A gearhead output must drive a rack 18.5 mm wide through ten free rollers of Ø12 on Ø76, each turning in two closed needle cups, Ø18 × 14. The datum is the front face of the output bearing's inner ring, Ø90 bore × 16, which a bevelled snap ring, 3 mm thick, holds from behind. In front of it, a seal runs on a Ø101 land from 1.5 to 6.5 mm. A gear cup of Ø80.8 drives the part from behind; its Ø55 boss seats 3 mm in front of the datum, with twelve M5 screws and six Ø4 pins on Ø47, round a Ø26 spigot. One roller may take the full 4,000 N. The part may reach 65 mm forward and 22 mm back. The rack side is open to dust, and worn needle cups must be replaceable. Make 300 a year.

If one roller takes 4,000 N midway, each needle cup passes 2,000 N to its cheek, or 2,000 / (18 × 14) = 8 MPa on the seat. Two cheeks therefore house the cups over their full 14 mm. The walls left are 3.5 mm outside the seats and 5.5 mm between them.

Each pair of seats must line up, so both cheeks are bored in one pass from the front. The inner seats have a short Ø18.3 lead-in, and a Ø3 hole that vents each one and lets its cup be driven out. The gap of 22 mm leaves the rack 1.75 mm a side. A Ø50 hub joins the cheeks, 7 mm clear of the rollers.

Cheeks, hub and bearing sleeve are one piece, which keeps the rack close to the bearing. It is turned from heat-treated 42CrMo4 bar, ground on the bearing seat and, free of spiral marks, on the seal's land, and nickel plated against rust.

The part in build123d (millimetres):

```python
"""Pinion body, drawn about the z axis, which runs to the rear. The front face of the bearing's inner ring lies at z = 21."""

import math
from build123d import *

C02, C03, C05, C1 = [("chamfer", size) for size in (0.2, 0.3, 0.5, 1)]
R04, R1, R15, R2 = [("radius", size) for size in (0.4, 1, 1.5, 2)]
PRESS = 0.02  # goes on the seat of the bearing's inner ring, over the bore as measured
PITCH = {2.5: 0.45, 4: 0.7, 5: 0.8, 6: 1.0}  # ISO metric coarse
DRILL_POINT, REAM_STOCK = 140, 0.2
BEARING_ID = 90
BEARING_W = 16
BEARING_Z = 29
BEARING_FRONT, BEARING_REAR = BEARING_Z - BEARING_W / 2, BEARING_Z + BEARING_W / 2
CLIP_T = 3
CLIP_BEVEL, CLIP_BEVEL_D, CLIP_GROOVE_D, CLIP_GROOVE_Z = 15, 91, 86.8, BEARING_REAR - 0.25
OUTPUT_D = 101
SLEEVE_BORE, SLEEVE_Z, FLOOR_Z, CUP_SEAT_D, CUP_SEAT_Z = 82.5, 42.7, 19, 57, 18
SPIGOT_D, SPIGOT_FLOOR_Z = 26, 15
HUB_SCREWS = 12
HUB_SCREW_START = 0
HUB_PCD = 47
HUB_SCREW_M = 5
HUB_TAP_DEPTH = 7.5
PINS = 6
PIN_START = 15
PIN_D = 4
PIN_DEPTH = 6
PINION_Z, CHEEK_T, CHEEK_GAP, PINION_HUB_D, PINION_BORE = -33, 14, 22, 50, 42
GAP_FRONT = PINION_Z + CHEEK_T
GAP_REAR = GAP_FRONT + CHEEK_GAP
PINION_FLOOR_Z = 3
ROLLERS = 10
ROLLER_START = 90
ROLLER_PCD = 76
NEEDLE_CUP_D = 18
NEEDLE_SEAT_D = NEEDLE_CUP_D - 0.015
SEAT_PILOT_D, SEAT_PILOT_L, KNOCK_OUT_D = 18.3, 1, 3  # each inner seat has a lead-in, and a hole to vent it and drive its cup out
SLEEVE_OUTSIDE = [(OUTPUT_D, BEARING_FRONT, C05), (BEARING_ID + PRESS, BEARING_FRONT, R04), (BEARING_ID + PRESS, SLEEVE_Z, C05)]
SLEEVE_INSIDE = [(0, SPIGOT_FLOOR_Z), (SPIGOT_D, SPIGOT_FLOOR_Z, R04), (SPIGOT_D, CUP_SEAT_Z, C05), (CUP_SEAT_D, CUP_SEAT_Z, R04),
                 (CUP_SEAT_D, FLOOR_Z, C03), (SLEEVE_BORE, FLOOR_Z, R2), (SLEEVE_BORE, SLEEVE_Z, C05)]
PINION_OUTSIDE = [(OUTPUT_D, PINION_Z, C03), (OUTPUT_D, GAP_FRONT, C03), (PINION_HUB_D, GAP_FRONT),
                  (PINION_HUB_D, GAP_REAR), (OUTPUT_D, GAP_REAR, C03)]
PINION_INSIDE = [(PINION_BORE, PINION_Z, C03), (PINION_BORE, PINION_FLOOR_Z, R04), (0, PINION_FLOOR_Z)]


def section(outside, inside=()):
    """The half section of a turned piece, from its outer and inner outline. Without an inner one it is solid."""
    corners = [*outside, *reversed(inside or [(0, outside[0][1]), (0, outside[-1][1])])]
    with BuildSketch(Plane.XZ) as half:
        Polygon(*[(d / 2, z) for d, z, *_ in corners], align=None)
        for d, z, (kind, size) in [corner for corner in corners if len(corner) == 3]:
            vertex = half.vertices().sort_by_distance((d / 2, z, 0))[0]
            chamfer(vertex, size) if kind == "chamfer" else fillet(vertex, size)
    return half.sketch


def spaced(count, start=0):
    return [start + 360 * k / count for k in range(count)]


def on_circle(pcd, angles):
    return [(pcd / 2 * math.cos(math.radians(a)), pcd / 2 * math.sin(math.radians(a))) for a in angles]


def drill_depth(m, tap_depth):
    """A blind tapped hole is drilled 1.6 pitches deeper than its thread."""
    return round(tap_depth + 1.6 * PITCH[m], 1)


def plain_hole(d, depth):
    """A flat-bottomed hole from z = 0 down, as a body to take away."""
    with BuildPart(mode=Mode.PRIVATE) as hole:
        Cylinder(d / 2, depth, align=(Align.CENTER, Align.CENTER, Align.MAX))
    return hole.part


def drilled_hole(d, depth):
    """The same with a drill's point below it."""
    tip = d / 2 / math.tan(math.radians(DRILL_POINT / 2))
    with BuildPart(mode=Mode.PRIVATE) as hole:
        revolve(section([(d, -depth), (d, 0)], [(0, -depth - tip), (0, 0)]), Axis.Z)
    return hole.part


def tapped_hole(m, depth):
    return plain_hole(m, depth) + drilled_hole(m - PITCH[m], drill_depth(m, depth))


def reamed_hole(d, depth):
    """A blind dowel hole with its lead-in, drilled 1 deeper than it is reamed."""
    with BuildPart(mode=Mode.PRIVATE) as hole:
        revolve(section([(d, -depth), (d, -C03[1]), (d + 2 * C03[1], 0)]), Axis.Z)
        add(drilled_hole(d - REAM_STOCK, depth + 1))
    return hole.part


def on_bevel(d):
    """The point at diameter d of the cone that the retaining ring shares with its groove."""
    return d, BEARING_REAR + CLIP_T - (CLIP_BEVEL_D - d) / 2 * math.tan(math.radians(CLIP_BEVEL))


def from_rear(z, places):
    return [Pos(x, y, z) for x, y in places]


def from_front(z, places):
    return [Pos(x, y, z) * Rot(180, 0, 0) for x, y in places]


HUB_SCREW_PLACES = on_circle(HUB_PCD, spaced(HUB_SCREWS, HUB_SCREW_START))
PIN_PLACES = on_circle(HUB_PCD, spaced(PINS, PIN_START))
ROLLER_PLACES = on_circle(ROLLER_PCD, spaced(ROLLERS, ROLLER_START))


def output_blank(outside, inside):
    """The turned body with its rear complete: bearing sleeve, ring groove, cup seat with its threads and pin holes."""
    with BuildPart(mode=Mode.PRIVATE) as blank:
        revolve(section(outside + SLEEVE_OUTSIDE, inside + SLEEVE_INSIDE), Axis.Z)
        revolve(section([(CLIP_BEVEL_D, CLIP_GROOVE_Z), on_bevel(CLIP_BEVEL_D)], [(CLIP_GROOVE_D, CLIP_GROOVE_Z), on_bevel(CLIP_GROOVE_D)]), Axis.Z, mode=Mode.SUBTRACT)
        with Locations(from_rear(CUP_SEAT_Z, HUB_SCREW_PLACES)):
            add(tapped_hole(HUB_SCREW_M, HUB_TAP_DEPTH), mode=Mode.SUBTRACT)
        with Locations(from_rear(CUP_SEAT_Z, PIN_PLACES)):
            add(reamed_hole(PIN_D, PIN_DEPTH), mode=Mode.SUBTRACT)
    return blank.part


with BuildPart() as pinion:
    add(output_blank(PINION_OUTSIDE, PINION_INSIDE))
    # seats of the needle cups, in line through the outer cheek into the inner one
    with Locations(from_front(PINION_Z, ROLLER_PLACES)):
        add(plain_hole(NEEDLE_SEAT_D, 2 * CHEEK_T + CHEEK_GAP), mode=Mode.SUBTRACT)
        Cone(NEEDLE_SEAT_D / 2, NEEDLE_SEAT_D / 2 + C03[1], C03[1], align=(Align.CENTER, Align.CENTER, Align.MAX), mode=Mode.SUBTRACT)
    with Locations(from_front(GAP_REAR, ROLLER_PLACES)):
        add(plain_hole(SEAT_PILOT_D, SEAT_PILOT_L), mode=Mode.SUBTRACT)
        add(plain_hole(KNOCK_OUT_D, FLOOR_Z - GAP_REAR), mode=Mode.SUBTRACT)

result = pinion.part
```
